We need something to close the back of the robot's head and keep fingers off a small servo that gets warm.

Measure from the head's datum: x 0 in the middle, y to the rear, z up. The head plate is 52 × 36 mm, centred at z −2.8, with its rear face at y 6. Two standoffs at x ±20, z −8.2 end at y 31.6, with M3 threads. The servo's case reaches y 30.7, its middle at about x −6, z −3. It runs on 4.9 V, and the controller cuts it off when it draws over 0.5 A for a second. Its flat three-core lead, 3.3 mm wide and 1.1 mm thick, leaves to the left at y 12, z −17, and is already in place when the cover goes on.

The cover carries no load beyond handling. It comes off for every servo repair. Room temperature is 10 to 35 °C. Make 100 a year.

A light hood is enough: 1.6 mm walls and a 2.4 mm back, 52 × 36 mm at the rim to match the plate, reaching back to y 34. Its inner back face lands on the standoffs at y 31.6, and the rim stops 0.2 mm short of the plate, so the two screws clamp on the standoffs and not on a thin edge. The M3 heads are countersunk.

The lead cannot be threaded through a hole, so a notch 3 mm high runs in from the rim on the left side and the hood slides over it.

Four slots, 14 × 2 mm, lie behind the servo's case to let its heat out. That and the room temperature do not allow PLA, which softens from about 55 °C. Just under its cut-off the servo can give off 0.5 A × 4.9 V = 2.45 W for as long as an arm is held back. The slots pass little of it, and the hood's 65 cm² shed about 0.065 W/K, at 10 W/m²K. Even if the head plate takes a third, the hood warms by 1.6 / 0.065 = 25 K, to 60 °C in a 35 °C room. It must be printed in PETG, which keeps its shape to about 70 °C. That alone is not enough: 60 °C is the hood's mean, and its back lies 0.9 mm behind the servo's case. The case has only about 20 cm² to shed the same 1.6 W from, so it runs 1.6 / 0.02 = 80 K hotter than the hood, at 140 °C. The controller must therefore also cut the servo off when it draws over 0.15 A for 10 s on end. A move takes only about a second, and holding up the arms about 0.1 A at most. A held arm can then give off no more than 0.15 A × 4.9 V = 0.74 W for long. Two thirds of that, 0.49 W, warm the case by 0.49 / 0.02 + 0.49 / 0.065 = 32 K, to 67 °C in a 35 °C room, and the hood stays below that. The hood is printed on its back; the roof slopes only 4.5 mm over 19 mm, so the walls rise without supports.

The model, in build123d:

```python
"""Head cover."""

from build123d import *

M3_CLEAR = 3.4
SINK_D = 6.8  # countersink for ISO 10642 M3
WALL = 2.4
DUCT_Y = 12
YOKE_T = 3
YOKE_SCREW_X = 20
YOKE_SCREW_Z = -8.2
HEAD_W, HEAD_H, HEAD_T, HEAD_R, HEAD_MID = 52, 36, 3, 1.5, -2.8
HEAD_BACK = YOKE_T + HEAD_T
HOOD_RIM, HOOD_BACK, HOOD_DROP, HOOD_WALL, HOOD_GAP = 15, 34, 4.5, 1.6, 0.2  # the roof falls by HOOD_DROP from y = HOOD_RIM to y = HOOD_BACK
HOOD_NOTCH_Z = -17
SERVO_VENT_W, SERVO_VENT_L, SERVO_VENT_PITCH, SERVO_VENTS = 2, 14, 4.5, 4  # behind the servo
SERVO_L = 22.8
SERVO_NOSE = 5.9
SERVO_MID = SERVO_L / 2 - SERVO_NOSE
Y = Vector(0, 1, 0)
CUT = Mode.SUBTRACT
STANDING = (Align.CENTER, Align.CENTER, Align.MIN)


def facing(at, way, x_dir=None):
    """The place whose z axis starts at a point and runs the given way."""
    return Plane(origin=at, z_dir=way, x_dir=x_dir).location


def front(y):
    """Sketch plane seen from the front; it extrudes toward the viewer."""
    return Plane.XZ.offset(-y)


def pad(xs, ys, zs, mode=Mode.ADD):
    with Locations(tuple(sum(span) / 2 for span in (xs, ys, zs))):
        Box(*(abs(b - a) for a, b in (xs, ys, zs)), mode=mode)


def boss(at, way, d, length, mode=Mode.ADD):
    with Locations(facing(at, way)):
        Cylinder(d / 2, length, align=STANDING, mode=mode)


def bore(at, way, d, depth, lead_in=0):
    boss(at, way, d, depth, CUT)
    if lead_in:
        with Locations(facing(at, way)):
            Cone(d / 2 + lead_in, d / 2, lead_in, align=STANDING, mode=CUT)


def countersink(at, way, through):
    bore(at, way, M3_CLEAR, through, (SINK_D - M3_CLEAR) / 2)


def rim(part, axis, end):
    """The edges round a part's first (0) or last (-1) face along an axis."""
    return part.faces().sort_by(axis)[end].outer_wire().edges()


def servo_vent_plan(plane):
    with BuildSketch(plane) as plan:
        with GridLocations(SERVO_VENT_PITCH, 0, SERVO_VENTS, 1):
            SlotOverall(SERVO_VENT_L, SERVO_VENT_W, rotation=90)
    return plan.sketch


YOKE_SCREWS = [(s * YOKE_SCREW_X, YOKE_SCREW_Z) for s in (1, -1)]


def hood(inset, start, end):
    """The head cover's outside or its room: square at the rim, then its roof falls to the back."""
    top, bottom = HEAD_MID + HEAD_H / 2 - inset, HEAD_MID - HEAD_H / 2 + inset
    with BuildPart() as solid:
        with BuildSketch(Plane.YZ):
            Polygon((start, bottom), (end, bottom), (end, top - HOOD_DROP * (end - HOOD_RIM) / (HOOD_BACK - HOOD_RIM)), (HOOD_RIM, top), (start, top), align=None)
        extrude(amount=HEAD_W / 2 - inset, both=True)
        fillet([e for e in solid.edges() if abs(e.tangent_at(0).Y) > 0.9], HEAD_R + 1 - inset)
    return solid.part


with BuildPart() as cover:
    add(hood(0, HEAD_BACK + HOOD_GAP, HOOD_BACK))
    chamfer(rim(cover, Axis.Y, -1), 1)
    add(hood(HOOD_WALL, HEAD_BACK, HOOD_BACK - WALL), mode=CUT)
    for x, z in YOKE_SCREWS:
        countersink((x, HOOD_BACK, z), -Y, WALL)
    pad((-HEAD_W / 2, -HEAD_W / 2 + 2 * HOOD_WALL), (HEAD_BACK, DUCT_Y + 2.5), (HOOD_NOTCH_Z - 1.5, HOOD_NOTCH_Z + 1.5), CUT)
    extrude(servo_vent_plan(front(HOOD_BACK).shift_origin((-SERVO_MID, HOOD_BACK, HEAD_MID))), WALL, mode=CUT)

result = cover.part
```
